The cover screws of a water valve sit in deep round holes that would fill with dirt and standing water. Each hole needs a stopper.

Requirements, with depths from the hole's rim:
- The hole is 17.5 mm in diameter, with a plain wall.
- The screw's head, 16 mm across with a hexagon socket, lies 4 mm down.
- The stopper goes in by thumb, after the valve has been tested, and stays in through handling and weather.
- A fitter can pull it out to reach the screw, and push it back.
- It carries no load.
- 24,000 a year, six to a valve.

A stopper that holds by its own stretch needs no second part, so it is rubber; EPDM stands weather. At 24,000 a year a press mould with many cavities suits it.

The body is 17.6 mm across, a light fit in the 17.5 mm hole. A barb of 18.4 mm, 2 mm above the lower end, does the gripping, and the taper below it leads the plug in. The mould parts at this barb.

The hole is closed below, so the plug traps air. Over its last 3 mm it squeezes the air round the screw's head, in the socket and in its own hollow from about 1.85 to 1.1 cm³. That air then pushes back with some 0.7 bar, or 16 N, and can lift the plug again. So the plug goes in over a 0.5 mm nylon line, laid down the hole's wall to the screw's head. The air leaves beside the line, which is drawn out once the plug is home, with a thumb on the plug. A groove in the plug would also let the air out, but would then let water in. A fitter needs such a line too when pushing the plug back, and the valve's instructions say so.

The plug is 5.5 mm tall. Resting on the screw's head 4 mm down, it stands 1.5 mm proud, enough to grip and pull. Its top edge is rounded by 0.8 mm. The underside is hollow, which leaves a top and a skirt about 2.5 mm thick: the skirt can give as the barb goes in, and the even wall cures evenly.

CAD program (OpenSCAD, mm):

```openscad
// Screw plug. Heights are from its lower end, which rests on the screw's head.
// It goes in over a 0.5 mm nylon line, which lets the air out and is then drawn.

$fn = 96;

plug_d = 17.6;
plug_h = 5.5;
plug_wall = 2.5;
barb_d = 18.4;  // the plug's barb
barb_z = 2;
top_fillet = 0.8;
eps = 0.01;

r = plug_d / 2;

module plug() {
    difference() {
        rotate_extrude()
            polygon(concat(
                [[0, 0], [r - 0.4, 0], [barb_d / 2, barb_z], [r, barb_z + 0.3]],
                [for (a = [0 : 5 : 90])
                    [r - top_fillet + top_fillet * cos(a),
                     plug_h - top_fillet + top_fillet * sin(a)]],
                [[0, plug_h]]
            ));
        translate([0, 0, -eps])
            cylinder(r = r - plug_wall, h = plug_h - plug_wall + eps);
    }
}

plug();
```
